The lower nose of an indoor delivery robot needs a cover that takes knocks from shoes and chair legs. Heights count from the floor, other sizes from the middle of the base. Its ends meet the side covers 54 mm ahead of the middle, where the body's half width is 228 mm at a height of 46 and 235 mm at 127; its top edge meets the corner pieces at 127 mm, where the nose reaches 270 mm forward. A light panel dips into the top edge, down to 111 mm and 149 mm to each side, and two sensor units look forward through 48 x 22 mm windows centred 158 mm to each side, 80 mm up. Seams are 1 mm. Sensor units and corner pieces are held by the frame and can hold the cover too. The yearly need is 120, and no tool may cost over 3,000 euros.

120 covers a year don't pay for an injection mould, and its price is over the limit. I vacuum form this one from ABS, which is tough against knocks, with a 3 mm wall, then trim it on a router and paint it.

The shape suits that. Every side widens upward, and even the steepest, at the flank, gains 7 mm over 81 mm, or 5 degrees, so the shell comes off its tool.

The router cuts all the edges: the hem at 46 mm, the top and the ends 1 mm short of their neighbours, the notch 1 mm outside the light panel, and the two windows, with 15 mm radii below and 6.5 mm above. The shell has no bosses or screw holes, which forming can't give. It is bonded to the sensor units, the corner pieces and the light panel.

CAD program (build123d, mm):

```python
"""Front shell."""

import functools
import math
from build123d import *

SEAM = 1  # gap between covers
WALL = 3  # formed and printed covers
FLANK_START = -54
FLANK_END = 150
BACK = 270
HEM_Z = 46
CHIN_Z = 78
WAIST_Z = 127
RIM_Z = 178
HEM = [(0, -212), (55, -208), (106, -196), (147, -176), (181, -146), (208, -104), (228, -54), (238, 45), (240, FLANK_END)]
CHIN = [(0, -245), (58, -241), (111, -229), (152, -208), (187, -172), (213, -119), (231, -54), (240, 45), (242, FLANK_END)]
WAIST = [(0, -270), (60, -266), (115, -254), (156, -233), (192, -192), (218, -131), (235, -54), (244, 45), (245, FLANK_END)]
FASCIA_TOP_X, FASCIA_X, FASCIA_Z, FASCIA_R = 160, 149, 111, 16
EYE_X, EYE_Z, EYE_W, EYE_H, EYE_R = 158, 80, 48, 22, (6.5, 15)  # the low sensor window
FAR = 1200  # longer than anything that is cut


def outline(corners):
    """A face through corners (x, y) or (x, y, radius), rounded where a radius is given."""
    face = Face(Wire.make_polygon([c[:2] for c in corners]))
    for x, y, radius in (c for c in corners if len(c) > 2 and c[2]):
        face = face.fillet_2d(radius, [face.vertices().sort_by_distance((x, y, 0))[0]])
    return face if face.normal_at().Z > 0 else -face


def symmetric(half):
    return outline([*half, *((-c[0], *c[1:]) for c in reversed(half))])


def grown(face, by):
    return Face(face.outer_wire().offset_2d(by)) if by else face


def through_y(face, y0=-FAR, y1=0):
    """A face drawn in x and z, as a prism from y0 to y1."""
    return Solid.extrude(Plane.XZ.offset(-y0) * face, (0, y1 - y0, 0))


def block(x=(-FAR, FAR), y=(-FAR, FAR), z=(-FAR, FAR)):
    return Solid.make_box(x[1] - x[0], y[1] - y[0], z[1] - z[0], Plane((x[0], y[0], z[0])))


def blend(rows, z):
    """The value at z of the parabola or line through rows of (z, value)."""
    terms = [value * math.prod((z - other) / (own - other) for other, _ in rows if other != own) for own, value in rows]
    return sum(terms[1:], terms[0])


def chords(points):
    run = [0]
    for a, b in zip(points, points[1:]):
        run.append(run[-1] + (b - a).length)
    return run


def inward(points, closed=False):
    count = len(points)
    ways = [points[(k + 1) % count] - points[k - 1] for k in range(count)]
    if not closed:
        ways[0], ways[-1] = Vector(0, -1), Vector(0, 1)
    return [Vector(-w.Y, w.X).normalized() for w in ways]


def stacked(*groups):
    """One solid from groups of rings: smooth within a group, creased where two groups meet."""
    faces = [f for rings in groups for f in Shell.make_loft(rings).faces()]
    solid = Solid(Shell([*faces, Face(groups[0][0]), Face(groups[-1][-1])]))
    return solid.fix() if solid.volume > 0 else Solid(solid.wrapped.Reversed()).fix()


def stations(half):
    return [Vector(-x, y) for x, y in half[:0:-1]] + [Vector(x, y) for x, y in half]


def plan(half):
    """Points round the nose, from the end of the right flank to the end of the left."""
    knots = chords(stations(WAIST))
    curve = Edge.make_spline(stations(half), [(0, -1, 0), (0, 1, 0)], parameters=knots, scale=False).geom_adaptor()
    return [Vector(curve.Value(knots[-1] * k / 36)) for k in range(37)]


def base_ring(rows, z, wall, lift=0, bevel=0, back=BACK):
    """The base's outline at height z, wall inside the surface through rows of (height, half plan)."""
    plans = [(height, plan(half)) for height, half in rows]
    here, above = ([blend([(height, p[k]) for height, p in plans], level) for k in range(37)] for level in (z, z + 1))
    points = [p + n * (bevel + wall * math.hypot(1, n.dot(q - p))) + Vector(0, 0, z + lift) for p, q, n in zip(here, above, inward(here))]
    radius, level = back - FLANK_END - wall - bevel, z + lift
    left, right = (Vector(s * (points[-1].X - radius), FLANK_END + radius, level) for s in (1, -1))
    nose = Edge.make_spline(points, [(0, -30, 0), (0, 30, 0)], parameters=list(range(37)), scale=False)
    return Wire([nose, Edge.make_tangent_arc(points[-1], (0, 1, 0), left), Edge.make_line(left, right), Edge.make_tangent_arc(right, (-1, 0, 0), points[0])])


CHIN_ROWS = [(HEM_Z, HEM), (CHIN_Z, CHIN), (WAIST_Z, WAIST)]


def chin_rings(wall):
    return [base_ring(CHIN_ROWS, z, wall, back=BACK - (WAIST_Z - z) / 10) for z in range(WAIST_Z - 90, WAIST_Z + 1, 15)]


def fascia_outline():
    lean = (FASCIA_TOP_X - FASCIA_X) / (RIM_Z - FASCIA_Z)
    return symmetric([(FASCIA_X, FASCIA_Z, FASCIA_R), (FASCIA_TOP_X + 30 * lean, RIM_Z + 30)])


def eye_outline(side=1):
    x0, x1, z0, z1 = side * EYE_X - EYE_W / 2, side * EYE_X + EYE_W / 2, EYE_Z - EYE_H / 2, EYE_Z + EYE_H / 2
    return outline([(x0, z0, EYE_R[1]), (x1, z0, EYE_R[1]), (x1, z1, EYE_R[0]), (x0, z1, EYE_R[0])])


@functools.cache
def front_shell_room():
    return stacked(chin_rings(WALL))


with BuildPart() as shell:
    add(stacked(chin_rings(0)))
    add(front_shell_room(), mode=Mode.SUBTRACT)
    add(block(y=(-FAR, FLANK_START - SEAM / 2), z=(HEM_Z, WAIST_Z - SEAM / 2)), mode=Mode.INTERSECT)
    add(through_y(grown(fascia_outline(), SEAM)), mode=Mode.SUBTRACT)
    add([through_y(eye_outline(side)) for side in (1, -1)], mode=Mode.SUBTRACT)

result = shell.part
```
